A vacuum pump's rotor is driven by a two-pole magnet at 36,500 rpm. You design the three-phase winding round it; the controller gives up to 7.5 A per phase.

The core is 21 mm long, z = 0 to 21. It has twelve slots, centred every 30° from 0°, between teeth 4.5 mm wide. The slots reach from the pole shoes at radius 21.6 out to the yoke at radius 30, and open inward through gaps of 2.2 mm. The shaft's bore, radius 20.1, must stay open.

Beyond each face of the core 11.3 mm is free before the next winding. A small thermistor sits against the outside of the lower end, at radius 30. Heat leaves only through the core and the potting, since the motor runs in vacuum, so keep the current density under 5 A/mm². Housing up to 80 °C.

Vacuum cooling sets the copper section. Each conductor is eight strands of 0.5 mm wire, 1.57 mm² together, so 7.5 A gives 4.8 A/mm². Strands also slip easily through the 2.2 mm slot gaps one by one, and they bend readily at the ends, where a single wire of 1.4 mm would be stiff.

Eight conductors lie in each slot. They take 12.6 of about 64 mm², or 20%. The slots would hold more, but the end turns would not. The copper keeps 0.3 mm from teeth and yoke and 0.5 mm from the pole shoes, for the slot lining.

In a two-pole winding the coils span a large part of the circle, so their ends cross and pile up. They are shaped into a ring at each end, radius 21.6 to 30 and 9 mm long, with rounded edges. Twelve coils of four turns, each spanning five slots, put 20 conductors through any section of a ring. They take 31 of its 72 mm², or 44%, which leaves room for enamel and resin. Torque per ampere goes with the number of turns, so a faster run-up would need larger end rings first. The rings as drawn fit the 11.3 mm and stay clear of the shaft's bore. The smooth outside gives the thermistor a seat. The whole is wound into the core and impregnated.

CAD program (OpenSCAD, mm):

```openscad
// Motor winding. Three phases, two poles, in twelve slots.

$fn = 180;

MOTOR_L = 24;
OVERHANG = 1.5;  // of the magnet beyond each face of the core
SLOT_R = 21.6;
TOOTH_W = 4.5;
END_TURN = 9;
LACING_R = 30;

length = MOTOR_L - 2 * OVERHANG;
end_fillet = 3;
eps = 0.01;

// Wire in the slots, between the teeth
module slot_fill() {
    difference() {
        circle(LACING_R - 0.3);
        circle(SLOT_R + 0.5);
        for (i = [0:11])
            rotate(15 + i * 30)
                translate([0, -(TOOTH_W + 0.6) / 2])
                    square([LACING_R, TOOTH_W + 0.6]);
    }
}

// Ring of end turns, standing on z = 0 with its tip rounded
module end_turns() {
    rotate_extrude()
        hull() {
            translate([SLOT_R, 0])
                square([LACING_R - SLOT_R, END_TURN - end_fillet]);
            for (r = [SLOT_R + end_fillet, LACING_R - end_fillet])
                translate([r, END_TURN - end_fillet])
                    circle(end_fillet);
        }
}

union() {
    translate([0, 0, -eps])
        linear_extrude(length + 2 * eps)
            slot_fill();
    mirror([0, 0, 1])
        end_turns();
    translate([0, 0, length])
        end_turns();
}
```
